- Left leaf of a double door on a switchgear cabinet, 815 mm high. There is no post behind the seam between the leaves.
- Datum: the leaf's hinged edge, on its front face.
- Right leaf: begins 477 mm from the datum, with an edge folded 20 mm deep. It has the locks, opens first, and must hold this leaf shut.
- Cabinet frame: 25 mm behind the front face. A foam strip 7 mm thick and 8 mm wide runs along it at top, bottom and hinge side.
- Seam: a foam strip 8 x 4 mm is available to seal it against dust.
- Hinges: weld-on leaves 41 mm high, 2 mm from top and bottom, with their axis 10 mm in and 10 mm behind the face. The door opens 110 degrees by hand.
- Workshop air with oil mist.
- 240 a year.

With no post behind the seam, this leaf has to bring its own sealing face. Its free edge is folded back and then outward into a lap 20 mm wide, which lies behind the right leaf. The locked leaf presses on the lap and holds this one shut, so it needs no lock.

The lap's front is 22.7 mm behind the door's face. The right leaf's edge ends at 20 mm, which squeezes the 4 mm foam to 2.7. At the back, 0.3 mm is left to the frame. The lap stops 8 mm short of top and bottom, where it meets the frame's foam; at 10 mm, a gap of 2 mm would let oil mist in at each end. The lap's own foam is cut 1 mm over at each end, so that it presses on the frame's.

The other three edges are folded 20 mm deep. They stiffen the sheet and press the frame's foam from 7 to 5 mm.

The leaf is 473 x 815 mm, which leaves 4 mm to its neighbour. I cut and fold it from 2 mm DC01, weld its corners shut and powder-coat it; 240 a year don't pay for press tools.

Left open, the folds' reliefs would be a hole 4.5 mm square in each corner, which leads oil mist past the frame's foam. That is too wide to bridge with weld alone in 2 mm sheet, so each takes a 20 mm length of 4 mm square steel bar, which leaves 0.5 mm for the weld. The bar is welded to face and folds without a break, and ground to their outline before coating.

The model, in CadQuery:

```python
"""Left door."""

import cadquery as cq

DECK_Z = 900  # the leaf's top edge, above the floor
SOLE_Z = 85  # the leaf's bottom edge, above the floor

SKIN_T = 2
EDGE = 20  # folded edges of panels and doors
DOOR_STAND = 25  # from a door's face to its frame
DOOR_H = DECK_Z - SOLE_Z
DOOR_GAP = 4
DOOR_SEAMS = (430, 1042, 1558, 2035, 2527, 3004, 3496)
DOOR_W = [b - a - DOOR_GAP for a, b in zip(DOOR_SEAMS, DOOR_SEAMS[1:])]
LAP_W = 20
LAP_IN = 8  # the width of the frame's foam, which the lap's ends meet
LAP_DEPTH = DOOR_STAND - 0.3

t = SKIN_T
bend = 2 * t  # outside radius; bends have an inside radius of one thickness
relief = 2 * t + 0.5
edge = DOOR_W[2]

# face, left fold and the lap on the right
door = (
    cq.Workplane("XZ")
    .workplane(offset=-relief)
    .moveTo(0, EDGE)
    .lineTo(0, bend)
    .tangentArcPoint((bend, -bend))
    .lineTo(edge - bend, 0)
    .tangentArcPoint((bend, bend))
    .lineTo(edge, LAP_DEPTH - 2 * t)
    .tangentArcPoint((t, t))
    .lineTo(edge + LAP_W, LAP_DEPTH - t)
    .lineTo(edge + LAP_W, LAP_DEPTH)
    .lineTo(edge + t, LAP_DEPTH)
    .tangentArcPoint((-bend, -bend))
    .lineTo(edge - t, bend)
    .tangentArcPoint((-t, -t))
    .lineTo(bend, t)
    .tangentArcPoint((-t, t))
    .lineTo(t, EDGE)
    .close()
    .extrude(-(DOOR_H - 2 * relief))
)

# folds at the bottom and top, relieved at the corners
folds = (
    cq.Workplane("YZ")
    .workplane(offset=relief)
    .moveTo(0, EDGE)
    .lineTo(0, bend)
    .tangentArcPoint((bend, -bend))
    .lineTo(DOOR_H - bend, 0)
    .tangentArcPoint((bend, bend))
    .lineTo(DOOR_H, EDGE)
    .lineTo(DOOR_H - t, EDGE)
    .lineTo(DOOR_H - t, bend)
    .tangentArcPoint((-t, -t))
    .lineTo(bend, t)
    .tangentArcPoint((-t, t))
    .lineTo(t, EDGE)
    .close()
    .extrude(edge - 2 * relief)
)

# the reliefs are filled with bar, welded in and ground to the folds' outline
corners = (
    cq.Workplane("XY")
    .box(edge, DOOR_H, EDGE, centered=(False, False, False))
    .faces("<Z")
    .edges()
    .fillet(bend)
    .cut(cq.Workplane("XY", origin=(relief, 0, 0)).box(edge - 2 * relief, DOOR_H, EDGE, centered=(False, False, False)))
    .cut(cq.Workplane("XY", origin=(0, relief, 0)).box(edge, DOOR_H - 2 * relief, EDGE, centered=(False, False, False)))
)

# the lap stops short of both ends
notches = (
    cq.Workplane("XY", origin=(edge - t, 0, EDGE))
    .pushPoints([(0, 0), (0, DOOR_H)])
    .box(LAP_W + t, 2 * LAP_IN, LAP_DEPTH - EDGE, centered=(False, True, False))
)

result = door.union(folds).union(corners).cut(notches)
```
